The moving platform of a bench mixer carries a foam pad, on which racks of tubes stand. It circles on a 1.8 mm radius at up to 2,400 rpm, without turning.

Datum: centre of its underside.

- Pad: 297 x 175 x 25 mm, loose, lifted out for cleaning. It must not slide off.
- Below: four supports with M4 threads at (±133.5, ±66) mm, and a 50 mm bearing holder with four M4 threads on the axes, 20.5 mm from the centre.
- Fixed posts of 22.2 mm diameter stand at x = ±172 mm.
- Load 4.5 kg. Every kilogram of the platform's own mass adds 114 N to the drive's load.
- Drips must not fall straight onto the drive at the centre.
- Wiped with 70% ethanol.
- 1,000 a year, with little tooling money.

Own mass costs drive load, so the sheet is 2 mm aluminium: about 0.36 kg, or 41 N. The same tray in steel would weigh about 1.05 kg and add 120 N.

Four upturned lips hold the pad and stiffen the floor. They stand 18 mm high, so the 25 mm pad rises 9 mm above them and racks touch only foam. Inside they measure 298 x 176 mm, which leaves the pad 0.5 mm a side. Outside, the tray is 302 x 180 mm; on its orbit it passes the posts with about 8 mm to spare.

The floor has only eight 4.5 mm screw holes and is closed over the drive. The corners are open between the lips, so the sheet folds without welding; liquid can run out there and must be wiped. The lips' ends are cut back 13.5 mm at the top, which removes sharp corners.

Laser cutting and a press brake need no dedicated tool.

CAD program (OpenSCAD, mm):

```openscad
// Tray.

$fn = 96;

CLEAR_4 = 4.5;  // clearance hole
eps = 0.01;

function corners(x, y) = [[x, y], [-x, y], [-x, -y], [x, -y]];

HOLDER_SCREWS = [[20.5, 0], [0, 20.5], [-20.5, 0], [0, -20.5]];
TRAY_L = 302;
TRAY_W = 180;
TRAY_H = 18;
TRAY_T = 2;
LIP_CHAMFER = 13.5;
SPACER_X = 133.5;
SPACER_Y = 66;
SPACERS = corners(SPACER_X, SPACER_Y);

function arc(x, y, r, from, to, steps = $fn / 4) =
    [for (i = [0 : steps])
        let (a = from + (to - from) * i / steps)
        [x + r * cos(a), y + r * sin(a)]];

// Section of a bent sheet: a floor with a lip at each end, across to each side.
module folded(across, height, thickness) {
    r = 2 * thickness;
    bend = across - r;
    polygon(concat(
        [[-across, height]],
        arc(-bend, r, r, 180, 270),
        arc(bend, r, r, 270, 360),
        [[across, height], [across - thickness, height]],
        arc(bend, r, r - thickness, 360, 270),
        arc(-bend, r, r - thickness, 270, 180),
        [[-across + thickness, height]]
    ));
}

// Side view of a lip, with its upper corners chamfered.
module lip_outline(along) {
    top = along - LIP_CHAMFER - eps;
    polygon([
        [-along, -eps], [along, -eps],
        [along, TRAY_H - LIP_CHAMFER], [top, TRAY_H + eps],
        [-top, TRAY_H + eps], [-along, TRAY_H - LIP_CHAMFER]
    ]);
}

// Floor with two opposite lips, running along y.
module channel(across, along) {
    intersection() {
        rotate([90, 0, 0])
            linear_extrude(2 * along + 2, center = true)
                folded(across, TRAY_H, TRAY_T);
        rotate([90, 0, 90])
            linear_extrude(2 * across + 2, center = true)
                lip_outline(along);
    }
}

module tray_holes() {
    for (p = concat(SPACERS, HOLDER_SCREWS))
        translate(p)
            circle(d = CLEAR_4);
}

module tray() {
    difference() {
        union() {
            channel(TRAY_L / 2, TRAY_W / 2 - 2 * TRAY_T);
            rotate([0, 0, 90])
                channel(TRAY_W / 2, TRAY_L / 2 - 2 * TRAY_T);
        }
        translate([0, 0, -eps])
            linear_extrude(TRAY_T + 2 * eps)
                tray_holes();
    }
}

tray();
```
